Design the pin on which a small thumb latch turns on the handle of a pair of pliers.
- The latch is 2.9 mm thick, with a 5.1 mm bore, and lies on the handle.
- Above it lie two disc springs, 5.1 mm bore and 7.4 mm outside. They have to be held at 0.33 mm each, so that the latch drags evenly without anyone adjusting it.
- The handle is hardened steel, 2.9 mm thick, with a 4.1 mm hole. Its back is accessible at assembly.
- The latch pushes sideways with up to 770 N, centred 1.45 mm above the handle.
- It is never taken apart, and gets wet. 100,000 are needed a year.

Since it is never taken apart, a rivet is the cheapest fastening. What matters is that setting it must not squeeze the latch, so it has a shoulder, 5 mm across and 2.9 + 2 × 0.33 = 3.56 mm long, which seats on the handle. The springs' height then doesn't depend on the riveting blow.

The tail is 4 mm across. Side load bends it with 770 × 1.45 = 1,120 N·mm, or 178 MPa on its section. Low-carbon steel C10C bears that and is soft enough to upset against the hardened handle. The set head behind is 6 mm across and 1.2 mm high.

In front, the head is 7.4 mm across to cover the disc springs, 2.4 mm high, and domed so that it doesn't catch in a pocket. The rivet is cold headed and nickel plated before it is set.

The part in OpenSCAD (millimetres):

```openscad
/* Latch rivet. As set while tail is 0; otherwise as headed, with a tail of that length. */

$fn = 96;

STRIP = 3.0;
GRIND = 0.1;  // taken off the handle's face under the latch
PLATE = STRIP - GRIND;
LATCH_T = 2.9;
RIVET_HEAD_D = 7.4;
RIVET_HEAD_H = 2.4;
RIVET_ROUND = 2.1;
RIVET_D = 5;
TAIL_D = 4;
SET_D = 6;
SET_H = 1.2;
DISC_H = 0.33;
RIVET_SHOULDER = LATCH_T + 2 * DISC_H;
tail = 0;

// Quarter arc about c, clockwise from angle a
function arc(c, r, a) =
    let (n = $fn / 4)
    [for (i = [0:n]) c + r * [cos(a - 90 * i / n), sin(a - 90 * i / n)]];

head = [
    [0, RIVET_SHOULDER + RIVET_HEAD_H],
    each arc([RIVET_HEAD_D / 2 - RIVET_ROUND, RIVET_SHOULDER + RIVET_HEAD_H - RIVET_ROUND],
             RIVET_ROUND, 90),
    [RIVET_HEAD_D / 2, RIVET_SHOULDER]
];

shank = [
    [RIVET_D / 2, RIVET_SHOULDER],
    [RIVET_D / 2, 0]
];

tail_end = [
    [TAIL_D / 2, 0],
    [TAIL_D / 2, -(tail ? tail : PLATE)]
];

set_head = [
    [SET_D / 2, -PLATE],
    each arc([SET_D / 2 - SET_H / 2, -PLATE - SET_H / 2], SET_H / 2, 0),
    [0, -PLATE - SET_H]
];

rotate_extrude()
    polygon(concat(head, shank, tail_end, tail ? [[0, -tail]] : set_head));
```
